The rolling tail support of a small indoor robot car needs a housing. Datum: the main ball's centre, which is 6 mm above the floor; sizes in mm.

- Main ball: 12, steel, free to roll any way, and not to fall out when the car is lifted.
- Four 3 mm steel balls back it. Their centres are 5.75 from the vertical axis and 4.8 up, at 45 degrees to the car's length.
- A lid closes the housing at 7.2 up. Its four pegs, 2.4 in diameter, reach 0.88 down into the housing and bear on the small balls, so that these cannot rise under load.
- Two M2 studs come down through the lid, 8 to the left and right, and reach 4.7 below it.
- The cell holder's wall is 14.9 ahead.
- Load: 29 N up through the ball, which pushes each small ball outward with 9 N.
- It must pass over a 2 mm mat edge.
- 10,000 a year.

A steel ball has to turn in it without grease, so the cup is acetal, injection moulded.

The socket follows the ball with 0.2 mm of play and narrows to a mouth of 10.8 mm, which holds the 12 mm ball in. The lower edge ends 3.6 mm below the ball's centre. That leaves 2.4 mm above the floor, enough for the mat edge.

Each small ball sits in a 3.25 mm pocket. A window 2 mm wide opens the wall behind it, too narrow for the ball to leave. Pockets and windows run up to the rim, so one core draws them straight out and the mould needs no slides.

Two lugs, 6.5 mm deep, take the studs. Their pilot holes are cored, then tapped M2 in a jig, which gives the studs 4.7 mm of thread.

The part in CadQuery (millimetres):

```python
"""Caster cup."""

from math import acos, cos, radians, sin, sqrt, tan
import cadquery as cq

DRAFT = 1
CASTER_X = 8
BALL_D = 12
BALL_PLAY = 0.2
CUP_D, CUP_Z, CUP_MOUTH_D, CUP_EDGE_R = 15.6, (-3.6, 7.2), 10.8, 1.2
LUG_D = 5.6
LUG_H = 6.5
BACKING_D = 3
BACKING_RISE = 40
BACKING_PLAY = 0.25
WINDOW_W = 2
M2 = 2
BACKING_R = (BALL_D + BACKING_D) / 2 * cos(radians(BACKING_RISE))
BACKING_Z = (BALL_D + BACKING_D) / 2 * sin(radians(BACKING_RISE))
SLOPE = tan(radians(DRAFT))
SIDES = (1, -1)  # left, right


def cup_blank():
    """The caster cup's outside, with its two lugs."""
    low, top = CUP_Z
    lugs = (
        cq.Workplane("XY", origin=(0, 0, top))
        .slot2D(2 * CASTER_X + LUG_D, LUG_D)
        .extrude(-LUG_H, taper=DRAFT)
    )
    return (
        cq.Workplane("XY", origin=(0, 0, top))
        .circle(CUP_D / 2)
        .extrude(low - top, taper=DRAFT)
        .faces("<Z")
        .edges()
        .fillet(CUP_EDGE_R)
        .union(lugs)
    )


hole = M2

low, top = CUP_Z
seat_r = BALL_D / 2 + BALL_PLAY
pocket_z = BACKING_Z - (BACKING_D + BACKING_PLAY) / 2

# the ball's socket
mouth = (CUP_MOUTH_D / 2, -sqrt(seat_r ** 2 - (CUP_MOUTH_D / 2) ** 2))
half_angle = acos(CUP_MOUTH_D / 2 / seat_r) / 2
socket = (
    cq.Workplane("XZ")
    .moveTo(0, low)
    .lineTo(CUP_MOUTH_D / 2, low)
    .lineTo(*mouth)
    .threePointArc((seat_r * cos(half_angle), -seat_r * sin(half_angle)), (seat_r, 0))
    .lineTo(seat_r + top * SLOPE, top)
    .lineTo(0, top)
    .close()
    .revolve(360, (0, 0, 0), (0, 1, 0))
)

# pockets for the backing balls
pockets = (
    cq.Workplane("XY", origin=(0, 0, pocket_z))
    .polarArray(BACKING_R, 45, 360, 4)
    .circle((BACKING_D + BACKING_PLAY) / 2)
    .extrude(top - pocket_z, taper=-DRAFT / 2)
)

# their windows
windows = (
    cq.Workplane("XY", origin=(0, 0, pocket_z))
    .polarArray(BACKING_R, 45, 360, 4)
    .rect(BACKING_D, WINDOW_W, centered=(False, True))
    .extrude(top - pocket_z, taper=-DRAFT)
)

screw_holes = (
    cq.Workplane("XY", origin=(0, 0, top))
    .pushPoints([(s * CASTER_X, 0) for s in SIDES])
    .circle(hole / 2)
    .extrude(-LUG_H)
)

result = cup_blank().cut(socket).cut(pockets).cut(windows).cut(screw_holes)
```
